When a patient's weak ankle leans forward, a set screw on the exoskeleton's shank comes to rest on this pin, which stands out from the foot's side plate.

- The side plate is aluminium, 6 mm thick, with a 12 mm reamed hole. The pin's middle is 50 mm from the ankle axis.
- The ankle carries 140 Nm, at every step.
- The set screw has a flat, hard tip of 5.5 mm. It meets the pin from the side, 8 mm out from the plate, on a diameter of 20 mm.
- With the toes down, the shank's lever meets the same diameter. It lies 1.5 to 14.5 mm out from the plate.
- A spring's wire passes 15.5 mm out from the plate.
- Only the inner side of the plate is open to a screwdriver or key.
- The pin must not work loose. 80 a year.

140 Nm at 50 mm is 2.8 kN, and 8 mm out from the plate that tilts the pin with 22 Nm. A plain pressed pin would soon lever its hole open in 6 mm of aluminium.

So the pin has a 20 mm shoulder on the plate, and an M8 screw from the inner side draws it tight. The screw's head is 14 mm wide and would press on the rim of the 12 mm hole with 290 MPa, too much for the aluminium, so a washer 24 mm wide and 2 mm thick lies under it. Medium thread locker keeps the screw from turning back. A preload of 12 kN puts 60 MPa under the shoulder. The tilting takes away 33 at most, and the shoulder stays seated. The 12 mm spigot takes the shear, 45 MPa. It is 5.5 mm long, shorter than the plate, so that the screw clamps the plate and not the pin.

The head stands out 12 mm, enough for screw and lever and short of the spring.

It is turned from 42CrMo4 with spigot, shoulder and thread in one chucking. It is hardened to 38 HRC against the screw's tip, the spigot is ground, and the pin is nickel-plated.

CAD program (build123d, mm):

```python
"""Ankle stop pin. Its spigot takes the shear, and a screw from the inner side of the foot's side plate draws its shoulder tight, so that it can't lever out.

Z runs outward along the pin and counts from the middle of the foot; the side plate (the stirrup) lies from z = 60 to 66.
"""

import math
from build123d import *

SLIP = 0.04
LEAD_IN = 0.4
STIRRUP_X = 60
STIRRUP_T = 6
HEAD_T = 13
YOKE_X = 67.5
ANKLE_SEAT = 12
PIN_SCREW = 8
ANKLE_STOP_D = 20


def outline(corners, plane=Plane.XY):
    """A face from corners (x, y) or (x, y, r): r above 0 is a radius, below 0 a chamfer."""
    spots, edges, ends = [Vector(c[0], c[1]) for c in corners], [], []
    for k, corner in enumerate(corners):
        at, r = spots[k], corner[2] if len(corner) > 2 else 0
        back, on = (spots[k - 1] - at).normalized(), (spots[(k + 1) % len(spots)] - at).normalized()
        half = math.radians(back.get_angle(on)) / 2
        run = r / math.tan(half) if r > 0 else -r
        ends.append((at + back * run, at + on * run))
        if r > 0:
            edges.append(Edge.make_three_point_arc(ends[-1][0], at + (back + on).normalized() * (r / math.sin(half) - r), ends[-1][1]))
        elif r < 0:
            edges.append(Edge.make_line(*ends[-1]))
    edges += [Edge.make_line(a[1], b[0]) for a, b in zip(ends, ends[1:] + ends[:1]) if (a[1] - b[0]).length > 1e-6]
    face = Face(Wire(edges))
    return plane * (face if face.normal_at().Z > 0 else -face)


def profile(corners):
    """The half section of a round piece, from corners (diameter, z) or (diameter, z, chamfer)."""
    return outline([(c[0] / 2, c[1], -c[2] if len(c) > 2 else 0) for c in corners], Plane.XZ)


def rounds(spots, d, z0, z1, mode=Mode.ADD, plane=Plane.XY):
    """Bosses of diameter d from z0 to z1 at each spot of the plane, on the piece that is being built."""
    with Locations(*[plane * Pos(*spot[:2], z0) for spot in spots]):
        Cylinder(d / 2, z1 - z0, align=(Align.CENTER, Align.CENTER, Align.MIN), mode=mode)


def holes(spots, d, z0, z1, plane=Plane.XY):
    rounds(spots, d, z0, z1, Mode.SUBTRACT, plane)


CENTRE = [(0, 0)]
HEAD_OUT = YOKE_X + HEAD_T
CHEEK_OUT = STIRRUP_X + STIRRUP_T
PIN_CORE = 6.8
SPIGOT = [(ANKLE_SEAT - SLIP / 2, STIRRUP_X + 0.5, LEAD_IN), (ANKLE_SEAT - SLIP / 2, CHEEK_OUT)]
STOP_PIN_PROFILE = [(PIN_CORE, STIRRUP_X + 0.5), *SPIGOT, (ANKLE_STOP_D, CHEEK_OUT, 0.2), (ANKLE_STOP_D, HEAD_OUT - 2.5, 0.5), (PIN_CORE, HEAD_OUT - 2.5)]

with BuildPart() as pin:
    revolve(profile(STOP_PIN_PROFILE), Axis.Z)
    holes(CENTRE, PIN_SCREW, STIRRUP_X, HEAD_OUT)

result = pin.part
```
